A cover that closes the well above a floor robot's right wheel and its trailing gear case. Datum: floor under the robot's centre; x right, y forward, z up; mm.
- Well, rim at z 30: x 81 to 103.5 for y −59 to 32.5; x 100.5 to 117.3 for y −73.2 to −4. Bosses for 2.6 screws at (91, 39.5), (111, 3.5), (89, −66). The outer shell closes the rear outer corner.
- Arm: pivot at y 14, z 32; journals 28 across at x 81 and 9 across at x 104. Level, its case reaches z 49.2, at its screws 50.7, over x 82 to 101. It drops 17° and needs a stop at each end; the upper one takes 10 N above the axle.
- Tyre: up to 65 across, axle at y −40, z 32, x 102 to 116.
- The arm's lug, y 10.5 to 17.5, rises to z 62 at x 82 to 84.4; its switch finger reaches x 93. A 4.3 N spring runs from it at z 57 back to y −55.
- A 13 × 6 switch at z 56, holes at (92.15, 0.9) and (98.65, 0.9).
- 50,000 a year.

One moulding can be roof, bearing cap, both stops, spring post and switch mount. ABS is stiff enough for these loads, with roof and fender 1.8 mm thick.

A flat roof at z 53 covers the arm. Over the wheel it becomes a round fender of 33.7 mm inner radius, 1.2 mm clear of the largest tyre. The walls beside the arm have half-round seats that close over its two journals, so no separate caps are needed. The fender is left open at the rear corner, where the shell takes over.

A pad under the roof, straight above the axle, is the upper stop: 10 N on about 11 mm² is under 1 MPa. The lug passes through a slot in the roof, and the slot's rear end stops it at 17° of drop.

On top stand a 4.4 mm post for the spring's hook, cored for a screw that keeps the hook on, and two posts for the switch. One ends in a peg, the other takes a screw. Lugs 2 mm thick lie on the three bosses.

The model, in build123d:

```python
"""Right wheel cover."""

import math
from build123d import *

WALL = 2
RIB = 1.2
DRAFT, LEAST_DRAFT, WINDOW_DRAFT = 1, 0.6, 3  # the last on the edges of windows, along which the mould's halves shut on each other
LEAD_IN, PLAY = 0.3, 0.25
CLEAR = 2.9
SMALL_PILOT = 1.75
SPLIT = 30
MODULE = 0.6
PINION_TEETH = 12
WHEEL_TEETH = 48
CENTRES = MODULE * (PINION_TEETH + WHEEL_TEETH) / 2
R_CASE = 17.2
WHEEL_Y, R_WHEEL, WHEEL_X, WHEEL_WIDE = -40, 32, 102, 14
ARM = 3 * CENTRES
PIVOT_Y, ARM_DROP = WHEEL_Y + ARM, 17
CASE_X = 82
CASE_DEEP = 17
COLLAR, TRUNNION = 28, 9  # the arm's two journals
WELL_IN, WELL_MID, WELL_OUT, WELL_FRONT, WELL_STEP, WELL_HEEL, WELL_REAR = 81, 103.5, 117.3, 32.5, -4, -59, -73.2
HOOD_TOP, HOOD_WALL, R_FENDER, HOOD_SCREWS = 53, 1.8, 35.5, [(91, 39.5), (111, 3.5), (89, -66)]  # wheel cover
LUG_WIDE = 7
LUG_THICK = 2.4
ANCHOR_Y = -55
ANCHOR = 4.4
ANCHOR_TOP = 59
SPRING_X = CASE_X + LUG_THICK / 2
LEVER_HINGE = (-5.4, 5.3)
LEVER_LONG = 10.8
LEVER_SLOPE = 1
SWITCH_THICK = 5.8
SWITCH_HOLES = 6.5
LEVER_EDGE = 1.3
SWITCH_X = 95.4
SWITCH_Z = 56
FINGER_AHEAD = 1.2
FINGER_LONG = 11


def finger_face(z):
    """Where the finger's rear face lies at that height when the wheel has dropped."""
    return PIVOT_Y + FINGER_AHEAD / math.cos(math.radians(ARM_DROP)) - (z - R_WHEEL) * math.tan(math.radians(ARM_DROP))


SWITCH_AT = (SWITCH_X, finger_face(SWITCH_Z + SWITCH_THICK - LEVER_EDGE) - LEVER_HINGE[1] - LEVER_LONG * math.sin(math.radians(LEVER_SLOPE)) - 0.15)
SWITCH_PEG, SWITCH_SCREW = ((SWITCH_AT[0] + side * SWITCH_HOLES / 2, SWITCH_AT[1]) for side in (-1, 1))


def tan(degrees):
    return math.tan(math.radians(degrees))


def outline(points, radius=0):
    """A polygon; a third number on a point rounds that corner."""
    clockwise = sum((b[0] - a[0]) * (b[1] + a[1]) for a, b in zip(points, [*points[1:], points[0]])) > 0
    with BuildSketch() as sketch:
        Polygon(*[p[:2] for p in points[::-1 if clockwise else 1]], align=None)
        for p in points:
            if corner := (p[2] if len(p) > 2 else radius):
                fillet(sketch.vertices().sort_by_distance((*p[:2], 0))[0], corner)
    return sketch.face()


def rectangle(x0, x1, y0, y1, radius=0):
    return outline([(x0, y0), (x1, y0), (x1, y1), (x0, y1)], radius)


def centred(wide, long, radius=0, at=(0, 0)):
    return rectangle(at[0] - wide / 2, at[0] + wide / 2, at[1] - long / 2, at[1] + long / 2, radius)


def strip(start, end, wide, rounded=False):
    """A rib or slot between two points."""
    way = Vector(end) - Vector(start)
    with BuildSketch() as sketch:
        with Locations(Pos((Vector(start) + Vector(end)) / 2) * Rot(0, 0, math.degrees(math.atan2(way.Y, way.X)))):
            SlotCenterToCenter(way.length, wide) if rounded else Rectangle(way.length, wide)
    return sketch.face()


def drafted(face, z0, z1, draft=DRAFT):
    """The face drawn from z0 to z1, narrowing on the way."""
    face = face if face.normal_at().Z > 0 else -face
    rise = Vector(0, 0, abs(z1 - z0))
    solid = Solid.extrude_taper(face, rise, draft) if draft else Solid.extrude(face, rise)
    return Pos(0, 0, z0) * (solid if (solid.center().Z > 0) == (z1 > z0) else solid.mirror(Plane.XY))


def straight(face, z0, z1):
    return drafted(face, z0, z1, 0)


def block(x0, x1, y0, y1, z0, z1):
    return Pos(x0, y0, z0) * Solid.make_box(x1 - x0, y1 - y0, z1 - z0)


def across(face, x0, x1):
    """A side view (y, z) drawn across from x0 to x1."""
    return Plane.YZ * straight(face, x0, x1)


def turned(profile, at=(0, 0), bearings=(-270, 90)):
    """A half section (r, z) turned about an upright axis."""
    face = Rot(0, 0, 90 - bearings[1]) * (Plane.XZ * outline(profile))
    return Pos(*at) * Solid.revolve(face, bearings[1] - bearings[0], Axis.Z)


def post(at, z0, z1, diameter, draft=LEAST_DRAFT):
    """A round boss or core that narrows from z0 to z1."""
    return turned([(0, z0), (diameter / 2, z0), (diameter / 2 - abs(z1 - z0) * tan(draft), z1), (0, z1)], at)


def hole(at, z0, z1, diameter):
    return post(at, z0, z1, diameter, 0)


def bore(at, mouth, end, diameter, draft=0):
    """A hole with a lead-in chamfer at its mouth."""
    r, lead = diameter / 2, math.copysign(LEAD_IN, end - mouth)
    return turned([(0, mouth), (r + LEAD_IN, mouth), (r, mouth + lead), (r - abs(end - mouth) * tan(draft), end), (0, end)], at)


def pilot(at, mouth, end, diameter):
    """The cored hole of a thread-forming screw."""
    return bore(at, mouth, end, diameter + 0.06, LEAST_DRAFT)


def cut(solids):
    add(solids, mode=Mode.SUBTRACT)


def inside_corners():
    """The edges at which two faces of the piece meet in a sharp inside corner."""
    seen, corners = {}, ShapeList()
    for face in faces():
        for edge in face.edges():
            if edge in seen:
                first, second = (side.normal_at(edge @ 0.5) for side in (face, seen[edge]))
                if first.cross(second).dot(edge % 0.5) < -0.7:
                    corners.append(edge)
            seen[edge] = face
    return corners


def at_level(rims, z):
    return rims.filter_by(lambda edge: all(abs((edge @ t).Z - z) < 0.01 for t in (0, 0.5, 1)))


def rounded_end(solid, z, radius):
    """The solid with the rim of its end at that level rounded."""
    return solid.fillet(radius, at_level(solid.edges(), z))


def saddles(open_to):
    """Seats of the right arm's two journals, open upward or downward."""
    seats = []
    for diameter, x0, x1 in ((COLLAR, WELL_IN - 4, WELL_IN + 1), (TRUNNION, WELL_MID - 1, WELL_MID + 4)):
        r = diameter / 2 + PLAY / 2
        seats.append(across(strip((PIVOT_Y, R_WHEEL), (PIVOT_Y, R_WHEEL + open_to * 10), 2 * r, rounded=True), x0, x1))
    return seats


def hood_body(inset):
    """The wheel cover as a solid: a flat roof over the arm and a fender over the wheel."""
    grow = WALL + 0.2 if not inset else 0
    fender = across(Pos(WHEEL_Y, R_WHEEL) * Face(Wire.make_circle(R_FENDER - inset)), WHEEL_X - 10, WELL_OUT + 10)
    over_wheel = drafted(rectangle(WHEEL_X - 1.5 - grow, WELL_OUT + grow, WELL_REAR - 5, WELL_STEP + 5), SPLIT, 80, LEAST_DRAFT)
    over_arm = drafted(outline([(WELL_IN - grow, WELL_FRONT + grow, 1 + grow), (WELL_MID + grow, WELL_FRONT + grow, 4 + grow), (WELL_MID + grow, WELL_HEEL - grow), (WELL_IN - grow, WELL_HEEL - grow, 1 + grow)]),
                       SPLIT, HOOD_TOP - inset, LEAST_DRAFT)
    foot = drafted(rectangle(WHEEL_X - 1.5 - grow, WELL_OUT + grow, WHEEL_Y - R_FENDER + inset - 0.03, WHEEL_Y + R_FENDER - inset + 0.03), SPLIT, R_WHEEL + 1.5, LEAST_DRAFT)
    arch = fender & over_wheel
    if inset:
        over_arm, arch = rounded_end(over_arm, HOOD_TOP - inset, HOOD_WALL / 2), arch.fillet(HOOD_WALL / 2, arch.edges().filter_by(GeomType.ELLIPSE))
    return over_arm + arch + foot


def hood_corner():
    """The fender is open here; the shell's wall closes it."""
    return drafted(rectangle(WELL_OUT - 5, WELL_OUT + 9, WELL_REAR - 9, WELL_REAR + 8.1), 70, SPLIT - 1, WINDOW_DRAFT)


roof, drop = HOOD_TOP - HOOD_WALL, math.radians(ARM_DROP)
down_stop = PIVOT_Y - LUG_WIDE / 2 / math.cos(drop) - (HOOD_TOP - R_WHEEL) * math.tan(drop) - 0.02
with BuildPart() as hood:
    add(hood_body(0))
    fillet(inside_corners().filter_by(lambda edge: edge.length > WHEEL_WIDE / 4 and edge.bounding_box().max.Z > SPLIT + 10), HOOD_WALL / 2)
    add([straight(strip(at, (at[0] + dx, at[1] + dy), 7, rounded=True), SPLIT, SPLIT + WALL) for at, (dx, dy) in zip(HOOD_SCREWS, [(0, -5), (0, -6.6), (0, 5)])])
    add(straight(rectangle(WELL_MID, WELL_OUT + WALL, WELL_STEP - 1, WELL_STEP + 1), SPLIT, SPLIT + WALL))  # the fender's foot lies on the well's front wall
    cut([hood_body(HOOD_WALL), *saddles(-1), *(hole(at, SPLIT, SPLIT + WALL, CLEAR) for at in HOOD_SCREWS)])
    cut(hood_corner())
    # The pad is the arm's upper stop, the slot's rear end its lower stop.
    add(drafted(centred(5, 2.4, 0, (CASE_X + CASE_DEEP - 3.5, WHEEL_Y)), roof + 0.5, R_WHEEL + R_CASE))
    front = PIVOT_Y + LUG_WIDE / 2 + 0.6
    cut([block(CASE_X - 0.4, CASE_X + LUG_THICK + 0.6, down_stop, front, roof - 1, HOOD_TOP), block(CASE_X, CASE_X + FINGER_LONG + 0.6, finger_face(HOOD_TOP) - 0.6, front, roof - 1, HOOD_TOP)])
    add([post((SPRING_X, ANCHOR_Y), HOOD_TOP, ANCHOR_TOP, ANCHOR + 0.08), post(SWITCH_PEG, HOOD_TOP, SWITCH_Z, 3), post(SWITCH_PEG, SWITCH_Z, SWITCH_Z + 3, 1.9, 2), post(SWITCH_SCREW, HOOD_TOP, SWITCH_Z, 4)])
    cut([pilot((SPRING_X, ANCHOR_Y), ANCHOR_TOP, roof + RIB, SMALL_PILOT), pilot(SWITCH_SCREW, SWITCH_Z, roof, 1.35)])

result = hood.part
```
